- Carries both wheels of a hand cart and joins its two side tubes at the bottom.
- All positions are from the middle of the cart, the same on both sides.
- Side tubes: 23.8 mm in diameter, centres at 161 mm. The axle lies across their backs.
- Wheels: 43 mm wide, plain bore of 10.3 mm, mid-plane at 269 mm.
- A washer, 10.5 x 20 x 2 mm, runs on each side of each wheel.
- A push-on ring for a 10 mm shaft keeps each wheel on and needs 4 mm of shaft beyond the outer washer.
- Load: the loaded cart weighs 353 N, normally shared by two wheels, at times standing on one.
- Wheels must turn freely in damp and dirt.
- 3,000 a year.

The highest bending is at the side tube, 108 mm inboard of the wheel's middle. With the cart on both wheels, 176 N x 108 mm gives 95 MPa in a 12.7 mm bar; standing on one wheel gives 190 MPa. S355 covers both. A sudden drop on one wheel at least doubles the load and can bend the axle, which I accept.

The part is sawn from bright bar and left full size between the wheels. Only the ends are turned, to 10 mm journals 51.3 mm long: two washers, the wheel, 0.3 mm of play and 4 mm for the ring. The step at 245.35 mm stops the inner washer, so no collar is needed.

A 0.5 mm chamfer leads wheel and ring on. The journals are masked when the welded frame is powder coated. That leaves them bare steel, which rusts in the damp and makes the wheels drag, so they are coated all round with water-resistant grease before the wheels go on. A note in the program calls for it.

CAD program (CadQuery, mm):

```python
"""Axle."""

import cadquery as cq

EDGE = 0.5  # chamfer on turned ends
WHEEL_W = 43
WHEEL_X = 269
AXLE_D, JOURNAL_D, AXLE_TIP = 12.7, 10, 4  # journals masked when the frame is coated; water-resistant grease before the wheels go on
WHEEL_PLAY, WASHER_T = 0.3, 2  # round the journal and along it; ISO 7089 M10
WASHER_X = (WHEEL_W + WHEEL_PLAY) / 2  # from the wheel's middle
AXLE_SHOULDER, AXLE_END = WHEEL_X - WASHER_X - WASHER_T, WHEEL_X + WASHER_X + WASHER_T + AXLE_TIP

axle = (
    cq.Workplane("XY")
    .cylinder(2 * AXLE_SHOULDER, AXLE_D / 2)
    .union(cq.Workplane("XY").cylinder(2 * AXLE_END, JOURNAL_D / 2))
    .faces("<Z or >Z")
    .edges()
    .chamfer(EDGE)
)

result = axle
```
